- Wing rib just outboard of the boom that carries two lift rotors on a drone.
- Datum at the root's leading edge: x out from the centreline, y aft, z up from the chord plane.
- Inner face at x 331. Chord there: y 17 to 310, about 28 above the chord plane and 10 below. Skins 1.1 thick.
- Joiner's sleeve: 18 outside at y 115, z 15. Spar tube: 12 at y 96, z 12. Both bonded through the rib.
- Spar web: 3 thick, front face at y 127.5, crossing the rib; the two are halved at z 8.
- Carbon cap, 8 x 1, on top of the web under the upper skin.
- Tape inside the leading edge, 7 deep.
- Aileron servo's lead: three cores, 1.2 each, crossing the rib at about y 163, z 16.
- If one rotor pulls alone at 40 N, the sleeve twists this rib with about 8 N m.
- 600 a year; the same piece serves both wings.

The twist has to get from a round sleeve into two thin skins, and a flat rib bonded to all three does that. It is 3 mm plywood, cut by laser.

At the sleeve the glue sees 8,000 / (9 x 170 mm²) = 5.2 MPa. Epoxy carries that, but the bond to a plywood edge is to be tested. Holes for sleeve and spar are 0.2 mm over size for the glue.

The outline leaves 0.15 mm under the skins. It is taken at the smaller, outboard face, so the rib never pushes a skin out. The nose is cut back 7.5 mm for the tape, and the tail stops at y 298, where the skins close up.

A 3.3 mm slot from the top down to z 8 takes the web from above, with a shallow notch at its mouth for the cap. Three long holes lighten the rib where no tube passes; the middle one also lets the servo's lead through.

The part in CadQuery (millimetres):

```python
"""Outer boom rib, drawn flat for the left wing: the solid's x is the brief's y, its y the brief's z, and its z runs outboard from the inner face at 0."""

import math
import cadquery as cq

SIDES = (1, -1)  # upper, lower skin; in cap_z the cap's rear, front edge
BOND = 0.15  # glue line
PLY = 3  # ribs, webs, bulkheads and trays
TAPE_LAP = 7
TAB_PLAY = 0.15
ROOT_X = 118
ROOT_CHORD = 310
SWEEP = 0.081
SKIN_WALL, EDGE_T = 1.1, 0.7  # EDGE_T: half of the trailing edge
SKIN_ROOM = SKIN_WALL + BOND
WING_FOIL = {1: (0.22, 0.27, 0.25), -1: (0.12, 0.05, 0.06)}  # class-shape weights, upper and lower
JOINER = (115, 15, 16)  # y, z, diameter
WEB_Y, WEB_SPAN = 127.5, (128, 1008)
CAP, CAP_SPANS = (8, 1), {1: (WEB_SPAN[0], 905), -1: (335, 905)}  # carbon strips on the web; the lower one starts beyond the boom
RIB_X = 331
SPAR_AT = (96, 12)
SPAR_D = 12


def foil_z(y, chord, weights, wall):
    """Height of an aerofoil's side over its chord line, y behind the nose, a wall's thickness under the skin."""
    def skin(v):
        t = min(max(v / chord, 0), 1)
        return chord * math.sqrt(t) * (1 - t) * (weights[0] * (1 - t) ** 2 + 2 * weights[1] * t * (1 - t) + weights[2] * t * t) + EDGE_T * t

    return min(skin(y - wall * math.cos(k * math.pi / 60)) - wall * math.sin(k * math.pi / 60) for k in range(61))


def foil_side(nose, tail, side, foil, wall, end):
    """Points along one side of an aerofoil, from its blunt nose to y = end."""
    start = wall
    while foil_z(start, tail - nose, foil[side], wall) < 0.4:
        start += 0.05
    ys = [start + (end - nose - start) * ((k + 1) ** 2 - 1) / (15 ** 2 - 1) for k in range(15)]
    return [(nose + y, side * foil_z(y, tail - nose, foil[side], wall)) for y in ys]


def wing_nose(x):
    return (x - ROOT_X) * SWEEP


def wing_z(x, y, side, wall):
    return side * foil_z(y - wing_nose(x), ROOT_CHORD - wing_nose(x), WING_FOIL[side], wall)


def cap_z(x, side):
    """Height of a spar cap's outer face."""
    return side * min(abs(wing_z(x, WEB_Y + (PLY + s * CAP[0]) / 2, side, SKIN_ROOM)) for s in SIDES)


end = ROOT_CHORD - 12
x = RIB_X + PLY
upper, lower = (foil_side(wing_nose(x), ROOT_CHORD, s, WING_FOIL, SKIN_ROOM, end) for s in SIDES)

plate = (
    cq.Workplane("XY")
    .spline(upper, parameters=list(range(len(upper))))
    .lineTo(*lower[-1])
    .spline(lower[::-1], parameters=list(range(len(lower))))
    .close()
    .extrude(PLY)
)
plate = plate.pushPoints([(WEB_Y + PLY / 2, 28)]).rect(PLY + 2 * TAB_PLAY, 40).cutBlind(PLY)
plate = plate.pushPoints([(wing_nose(x), 0)]).rect(2 * (TAPE_LAP + 0.5), 40).cutBlind(PLY)

for side in (s for s, (x0, x1) in CAP_SPANS.items() if x0 < x < x1):
    plate = (
        plate.pushPoints([(WEB_Y + PLY / 2, cap_z(x, side))])
        .rect(CAP[0] + 2 * TAB_PLAY, 2 * (CAP[1] + BOND))
        .cutBlind(PLY)
    )

for y0, y1 in ((wing_nose(x) + 22, SPAR_AT[0] - SPAR_D), (139, 186), (214, 244)):
    top, bottom = (min(abs(wing_z(x, y, s, SKIN_ROOM)) for y in (y0 + 4, y1 - 4)) - 3.5 for s in SIDES)
    if y1 - y0 > top + bottom + 2:
        plate = (
            plate.pushPoints([((y0 + y1) / 2, (top - bottom) / 2)])
            .slot2D(y1 - y0, top + bottom)
            .cutBlind(PLY)
        )

plate = plate.pushPoints([JOINER[:2]]).circle(JOINER[2] / 2 + 1.1).cutBlind(PLY)
plate = plate.pushPoints([SPAR_AT]).circle(SPAR_D / 2 + 0.1).cutBlind(PLY)

result = plate
```
